If the power fails, a firefighter has to raise or lower the robot's water nozzle by hand. The worm that tilts it has a free shaft end for this; please design what goes on it. One per robot, 60 a year.

Zero is the outer face of the worm's end cap. The shaft is 11.96 mm in diameter and stands out 19 mm. It has a flat, 5 mm from the axis and 8 mm long, with its middle at 11 mm. Four screw heads, 7 mm across and 4 mm high, stand on the cap at ±17 mm from the axis in both directions. A 73 mm water pipe crosses below the shaft, square to it: the pipe's middle is 82 mm out from zero and 130 mm from the shaft's axis.

Full travel takes about 12 turns. Small moves with the nozzle balanced are easy, but lifting it full of water takes about 2.3 N m. The user wears gloves. It turns with the worm in normal running, out in the wet.

Two efforts call for two grips. A 46 mm knurled rim suits small corrections. Lifting the full nozzle needs 2.3 / 0.023 = 100 N at that rim, too much for wet gloves over 12 turns. So the end has a 12 mm hexagon socket, 12 mm deep, for a ratchet with a hexagon bit: at 100 mm reach the force is 23 N. A plain hexagon key can't go right round at that reach, as the water pipe's near side is 130 - 37 = 93 mm from the shaft's axis. The ratchet swings to and fro on the side away from the nozzle, and the worm locks itself between strokes. A fixed crank would swing round whenever the motor runs.

The knob starts 5 mm off the cap, 1 mm above the screw heads, with a slim 26 mm hub. The rim begins 12 mm further out, which leaves room for fingertips behind it. An M5 set screw through the hub bears on the shaft's flat. The shaft ends 2 mm short of the socket, so the bit seats fully.

It is turned from 6061 with a 12 mm bore right through, which also gives the broach for the hexagon its start. Anodising protects it.

The part in OpenSCAD (millimetres):

```openscad
// Hand knob. Knurled; turns the tilt worm when the power is off. A ratchet with a hexagon bit in its socket raises the nozzle. z = 0 is the knob's inner end, 5 mm off the worm's cap

$fn = 96;
eps = 0.01;

LEAD_IN = 0.5;

WORM_STUB = 12;
KNOB_D = 46;
KNOB_HUB = 26;
KNOB_SCREW = 6;
KNOB_L = 28;
KNOB_SOCKET = 12;

function point(corner) = [corner[0], corner[1]];
function toward(from, to, distance) = from + (to - from) / norm(to - from) * distance;

// Half the section of a round piece, through corners [r, z] or [r, z, chamfer].
module half_section(corners) {
    n = len(corners);
    polygon([
        for (k = [0 : n - 1])
            let (corner = corners[k], here = point(corner))
            each len(corner) > 2
                ? [for (step = [-1, 1]) toward(here, point(corners[(k + step + n) % n]), corner[2])]
                : [here]
    ]);
}

module hexagon(across) {
    circle(d = across / cos(30), $fn = 6);
}

module knob_blank() {
    rotate_extrude()
        half_section([
            [WORM_STUB / 2, 0, LEAD_IN],
            [KNOB_HUB / 2, 0, 1],
            [KNOB_HUB / 2, 12],
            [KNOB_D / 2, 12, 1],
            [KNOB_D / 2, KNOB_L, 3],
            [WORM_STUB / 2, KNOB_L, LEAD_IN]
        ]);
}

difference() {
    knob_blank();
    translate([0, 0, KNOB_L - KNOB_SOCKET])
        linear_extrude(KNOB_SOCKET + eps)
            hexagon(KNOB_SOCKET + 0.1);
    translate([0, 0, KNOB_SCREW])
        rotate([0, 90, 0])
            cylinder(d = 5, h = KNOB_HUB / 2 + eps);
}
```
